We need the top bearing for the output shaft of an air actuator. Heights are from the housing's ceiling, upwards positive.

Above the ceiling is a 20.3 mm bore in aluminium, 9.5 mm long; its top 2.5 mm belongs to an O-ring. Below the ceiling there is room 25 mm across. The shaft's journal is 16.96 mm. A stop cam on the shaft has its top face at -6.5, and the shaft must not be able to rise more than 0.5 mm.

When the cam hits its stop it pushes the shaft sideways with 5.5 kN at -10. The shaft's other bearing is at -63.9. The bearing has to be fitted from below, through a 32 mm opening. It turns only 90 degrees at a time, between -20 and 80 °C. Annual quantity: 3,000.

Levers about the lower bearing give this one 5.5 x 53.9 / 67.3 = 4.4 kN. Over 6.8 mm of length and a 16.96 mm journal that is 38 MPa, too much for lasting load on plastic but fair for phosphor bronze at slow, short turns. It is turned from bar.

The sleeve has 0.03 mm of interference in the 20.3 mm bore and a tapered lead. Its own bore is turned to 17.06 mm, since pressing closes it by about the same amount.

A 23 mm collar stops it against the ceiling and passes the 32 mm opening. The collar reaches down 6.2 mm, which leaves 0.3 mm above the cam, so it also limits the shaft's rise. Its bore widens by 0.3 mm a side towards the cam, so the collar stays clear of the journal and the load stays in the part backed by the housing.

CAD program (OpenSCAD, mm):

```openscad
// Upper bearing. It takes the stops' side force; its collar lies between the cam and the housing's ceiling, clear of the journal.

$fn = 96;

// of the sleeve; pressing closes its bore by about the fit
PRESS_FIT = 0.03;
PRESS_LEAD = 0.3;
PRESS_LEAD_L = 0.8;

UPPER_BORE = 20.3;
CEILING_Z = 69.5;
GEAR_Z = [23.5, 55];
CAM_T = 8;

BEARING_D = 23;
BEARING_BORE = 17.06;
BEARING_L = 6.8;
END_PLAY = 0.3;  // the end play, between collar and cam, is set at assembly by the thickness of a shim ring under the shaft's circlip
SPACER_L = CEILING_Z - GEAR_Z[1] - CAM_T - END_PLAY;

bore = BEARING_BORE / 2;
seat = (UPPER_BORE + PRESS_FIT) / 2;
collar = BEARING_D / 2;

module bearing() {
    rotate_extrude()
        polygon([
            [bore + 0.3, -SPACER_L],
            [collar, -SPACER_L],
            [collar, 0],
            [seat, 0],
            [seat, BEARING_L - PRESS_LEAD_L],
            [seat - PRESS_LEAD, BEARING_L],
            [bore, BEARING_L],
            [bore, 0]
        ]);
}

bearing();
```
